Two of these close the ends of a stack of cams and sleeves on a 6 mm shaft. One design should serve both ends.

Take the outer face of the last sleeve as datum. At the right end an E-clip on the shaft stands 5.5 mm beyond it, and the stack builds up against that clip. At the left end there is no clip: the collar itself has to pull the stack together, squeezing two O-rings of 2.5 mm cord to 2.2, and then stay put. There the shaft's flat, 2.2 from the axis, has a conical dimple 2.2 across, 2.75 from the datum.

The neighbouring frame comes within 6.5 mm of the shaft's axis, and nothing may stick out to catch it as the shaft turns. Fitted and removed with a hex key. 200 a year.

The left collar has to move the stack as well as hold it. A radial cone-point screw does both: entering the dimple off-centre, it draws the collar inward until the cone seats. At the right the same thread takes a plain set screw on the flat.

The thread is M2.5 at mid-length, 2.75 from either face, so the collar can go on either way round. The length of 5.5 fills the space up to the clip.

An outside diameter of 11 stays 1 mm inside the frame's limit. It gives 2.5 mm of wall, over five turns of thread, and sinks both screws: a 3 mm set screw on the flat ends 0.3 below the surface.

I turn it in 303 stainless, since a thread this short would strip easily in plastic. The bore is reamed to 6.05 to slide on the shaft, and the edges of both end faces have 0.3 chamfers.

CAD program (build123d, mm):

```python
"""Collar. The shaft's axis is z; the origin is at mid-length, 2.75 from the last sleeve's outer face. The screw enters from +y."""

from build123d import *

M2_5 = 2.5
LEAD_IN = 0.3                               # chamfer on the bore's and the outer edges
RUN_PLAY = 0.05
SHAFT_D = 6
COLLAR_D, COLLAR_L = 11, 5.5
DOWN = Rot(180, 0, 0)
REAR = Location(Plane((0, 0, 0), (-1, 0, 0), (0, 1, 0)))
HANGING = (Align.CENTER, Align.CENTER, Align.MAX)


def bore(diameter, depth, lead_in=LEAD_IN):
    """A flat-ended hole with a lead-in, down from each current location."""
    Cylinder(diameter / 2, depth, align=HANGING, mode=Mode.SUBTRACT)
    if lead_in:
        Cone(diameter / 2, diameter / 2 + lead_in, lead_in, align=HANGING, mode=Mode.SUBTRACT)


with BuildPart() as collar:
    Cylinder(COLLAR_D / 2, COLLAR_L)
    chamfer(collar.edges().filter_by(GeomType.CIRCLE), LEAD_IN)
    with Locations(Pos(0, 0, COLLAR_L / 2), Pos(0, 0, -COLLAR_L / 2) * DOWN):
        bore(SHAFT_D + RUN_PLAY, COLLAR_L / 2)
    with Locations(Pos(0, COLLAR_D / 2, 0) * REAR):
        bore(M2_5, COLLAR_D / 2, lead_in=0)

result = collar.part
```
